Two jobs on the rotor shaft of a toy quadcopter: keep the shaft from dropping out of its bearings, and turn the propeller.

- Shaft: 1.97 mm, with a knurl ground flush where this part sits. It is fitted from above, once, after the shaft is in its bushes.
- Heights from the body's joint plane: the upper bush's face, 4.6 mm across, is at 16.75. Leave 0.15 mm over it.
- The propeller's foot, 4.94 mm across, has two flats 3.5 mm apart, from 19.9 up to a shoulder at 21.5.
- The body's top shell is lowered over it later, through a 5.7 mm eye and, just under it, three ribs that leave a way of 5.6 mm.
- Torque up to 8.5 mN m; the propeller is changed often, by feel.
- It may rub on the bush without grease.
- 400,000 a year.

Acetal runs dry on bronze and is springy enough for a press fit, and moulding gives slot and bore in one shot. The bore is 1.92 mm, 0.05 mm tight on the shaft, and 2.8 mm long.

The outside is 5.4 mm, which passes the eye with 0.15 mm a side and the ribs under it with 0.1 mm. The lower edge is bevelled, so that the face on the bush is smaller. That face sits at 16.9, and the top at 21.3 stays 0.2 mm under the propeller's shoulder, so the propeller seats on the shaft and not here.

The slot is 3.6 mm wide and open at both ends, which leaves two jaws. With 0.05 mm of play a side the flats drop in by hand, and the top 0.3 mm flares to guide them. At 8.5 mN m the flats press with about 8.5 / (2 x 1.74) = 2.4 N at each end. The slot's floor at 19.7 clears the foot by 0.2 mm.

The part in build123d (millimetres):

```python
"""Collar. Pressed on the upper knurl, it holds the shaft up; its slot drives the propeller."""

from build123d import *

FIT = 0.1  # half the gap between the slot's floor and the propeller's foot
BORE = 2
SHAFT_PLAY = 0.03
PRESS = 0.05
SHAFT_D = BORE - SHAFT_PLAY
COLLAR_D, COLLAR_Z = 5.4, (16.9, 21.3)  # 0.15 over the upper bush; with 0.1 more between gear and lower bush, the shaft has 0.25 of end play
DOG_FLATS, DOG_Z, DOG_PLAY = 3.5, 19.9, 0.05  # the two flats on a propeller's foot, which the collar drives
DOG_FLOOR = DOG_Z - 2 * FIT


def turned(points, at=(0, 0), rounds=()):
    """A solid of revolution about the upright through at, from (radius, z) points; rounds: (index, radius) of corners."""
    with BuildPart() as solid:
        with BuildSketch(Plane.XZ) as profile:
            with BuildLine():
                Polyline(*points, close=True)
            make_face()
            for k, radius in rounds:
                fillet(profile.vertices().sort_by_distance((*points[k], 0))[0], radius)
        revolve(axis=Axis.Z)
    return solid.part.moved(Location((*at, 0)))


def tapered(outline, *levels):
    """A solid through outline(inset) at each (z, inset)."""
    with BuildPart() as solid:
        loft([Pos(0, 0, z) * outline(inset) for z, inset in levels], ruled=True)
    return solid.part


def dog(play):
    """The plan of a propeller's foot, or with play the slot that drives it."""
    with BuildSketch() as outline:
        Rectangle(2 * COLLAR_D, DOG_FLATS + 2 * play)
    return outline.sketch


def bore(d, low, high):
    """A hole with a lead-in at each end."""
    lead = min(0.3, d / 5)
    return turned([(0, low), (d / 2 + lead, low), (d / 2, low + lead), (d / 2, high - lead), (d / 2 + lead, high), (0, high)])


(low, high), r, floor = COLLAR_Z, COLLAR_D / 2, DOG_FLOOR
with BuildPart() as collar:
    add(turned([(0, low), (r - 0.6, low), (r - 0.04, low + 0.6), (r, floor), (r - 0.03, high), (0, high)]))
    add(tapered(dog, (floor, DOG_PLAY), (high - 0.3, DOG_PLAY), (high, DOG_PLAY + 0.2)), mode=Mode.SUBTRACT)
    add(bore(SHAFT_D - PRESS, low, floor), mode=Mode.SUBTRACT)

result = collar.part
```
